- Upright shaft that swings a thin arm, 260 mm long, through 90° under a microscope. 40 a year.
- Datum: lower face of the lower bearing, z up.
- Bearings: 8 mm bore, at z 0 to 5 and 42.2 to 47.2; inner rings 10.7 mm outside.
- A gear wheel's hub, 8 mm bore, sits on the upper inner ring, z 47.2 to 63.9, with an M3 set screw at z 50.7.
- The arm's hub, 8 mm bore, z 88.1 to 100.1, M3 set screw at z 94.1. The arm lies flat on this hub.
- The arm's direction must be fixed to the wheel's, also after the arm has been off.
- The shaft goes in from below, where 4.9 mm is free under the datum.
- Torque up to 0.28 N m; allow a 10 N push on the arm's end.

A 10 N push at 260 mm bends the shaft with 2.6 N m. Where the lower flat weakens it, that is about 56 MPa in C45 steel. The 41 mm between upper bearing and arm hub then lets the arm's end dip about 0.7 mm. Aluminium would dip three times as far.

The shaft is one plain diameter, 7.98 mm, so it slides through both bearings and both hubs. Retaining compound then fixes it in both inner rings; dry, the 0.02 mm of play would let the arm's end rock by about 0.1 mm up and down. A head, 10 mm across and 3 mm high, stops it under the lower bearing and touches only the inner ring. The top ends 0.5 mm below the arm, which therefore rests on its hub alone.

Two flats, 0.5 mm deep and 8 mm long, take the set screws. Both are milled in one setting and lie in one plane, so the arm always points the same way relative to the wheel.

The shaft is turned from bar against the tailstock, then blackened against rust.

The part in build123d (millimetres):

```python
"""Transfer shaft."""

from types import SimpleNamespace as Sizes
from build123d import *

FOOT, BASE_T = (40, 25), 20
BASE_TOP = FOOT[1] + BASE_T
TRANSFER = Sizes(reach=260, swing=90, tower=42, height=51, ledge=4, shaft=8, play=0.02, bearing=(16, 5), flange=(18, 1.1), wall=45, arm_z=150, arm_t=5, disc=(13, 1), hub=(24, 12), screws=16, bolts=30, sensor=15.5, magnet=17,
                 flat=(0.5, 8), slots=(3, 2.5), stops=19, dog=45)
GEAR = Sizes(module=0.8, pinion=18, wheel=90, width=5, backlash=0.06, hub=6.5, wheel_hub=20, land=10, pinion_hub=12, wheel_screw=3, pinion_screw=3.5)
CUT = Mode.SUBTRACT


def span(size, middle=0):
    return middle - size / 2, middle + size / 2


def less(values, datum):
    return tuple(v - datum for v in values)


def block(x, y, z, radius=0, along=Axis.Z, mode=Mode.ADD):
    """A box over three spans; with a radius, its edges along one axis are round."""
    with BuildPart() as box:
        with Locations((min(x), min(y), min(z))):
            Box(*(abs(b - a) for a, b in (x, y, z)), align=Align.MIN)
        if radius:
            fillet(box.edges().filter_by(along), radius)
    add(box.part, mode=mode)


def outline(points, plane=Plane.XY, radii=None):
    """A closed sketch through corner points; radii rounds the corners that it lists by number."""
    with BuildSketch(plane) as sketch:
        with BuildLine():
            Polyline(*points, close=True)
        make_face()
        for k, radius in (radii or {}).items():
            fillet(sketch.vertices().sort_by_distance((*points[k], 0))[0], radius)
    return sketch.sketch


def turned(points, mode=Mode.ADD):
    """Revolves a profile of (radius, z) about the z axis."""
    revolve(outline(points, Plane.XZ), Axis.Z, mode=mode)


SHAFT_FOOT = BASE_TOP + TRANSFER.height - TRANSFER.wall - TRANSFER.flange[1]
WHEEL_Z = BASE_TOP + TRANSFER.height + TRANSFER.flange[1] + GEAR.hub
SHAFT_FLAT = (TRANSFER.shaft - TRANSFER.play) / 2 - TRANSFER.flat[0]
SHAFT_FLATS = less((WHEEL_Z - GEAR.wheel_screw + 1, TRANSFER.arm_z - TRANSFER.hub[1] / 2), SHAFT_FOOT)  # in one plane, so they fix the arm's direction to the wheel's


def transfer_shaft_blank():
    r, top = (TRANSFER.shaft - TRANSFER.play) / 2, TRANSFER.arm_z - SHAFT_FOOT - 0.5
    with BuildPart() as shaft:
        turned([(0, -3), (5, -3), (5, 0), (r, 0), (r, top - 0.5), (r - 0.5, top), (0, top)])
    return shaft.part


with BuildPart() as shaft:
    add(transfer_shaft_blank())
    for z in SHAFT_FLATS:
        block((SHAFT_FLAT, TRANSFER.shaft), span(TRANSFER.shaft), span(TRANSFER.flat[1], z), mode=CUT)

result = shaft.part
```
